End play in a drone motor is taken up by a rubber ring, 4 mm inside with a 1.5 mm cord, squeezed between the shaft's collar and the upper bearing. This part lies between rubber and bearing.
- Shaft 3.99 mm across.
- Bearing face: inner ring 5.6 mm outside, fixed outer ring 7.8 mm inside, shield sunk 0.3 mm between them. Only the inner ring may be touched.
- Collar nominally 1.6 mm above that face; from motor to motor it comes out between 1.4 and 2.0 mm, and is gauged.
- The cord must be squeezed by 0.3 to 0.4 mm, which gives about 10 N.
- Shaft, rubber, this part and the inner ring turn together, at up to 41,000 rpm; the outer ring and shield stand still.
- One per motor, 20,000 a year, outdoors.

The gap varies by more than the rubber's squeeze may, so the part has to be a shim. The nominal piece is 0.5 mm thick: 1.6 − 0.5 leaves 1.1 mm for a 1.5 mm cord, a squeeze of 0.4 mm. Pieces from 0.3 to 0.8 mm in 0.1 mm steps cover the whole range, and one is picked for each motor.

It is 6.8 mm across. That supports nearly all of the 7 mm rubber ring, keeps it off the shield and stays 0.5 mm inside the fixed outer ring. The 4.1 mm bore slips over the shaft with 0.11 mm of play.

Brass strip comes rolled to close thickness and does not rust. The outline is the same for every thickness, so piercing and blanking suits the whole set, and tumbling takes off the burr that would tilt it on the bearing.

CAD program (CadQuery, mm):

```python
"""Thrust washer."""

import cadquery as cq

WASHER_D, WASHER_BORE, WASHER_T = 6.8, 4.1, 0.5
outside = WASHER_D
bore = WASHER_BORE
height = WASHER_T

ring = cq.Workplane("XY").circle(outside / 2).circle(bore / 2).extrude(height)

result = ring
```
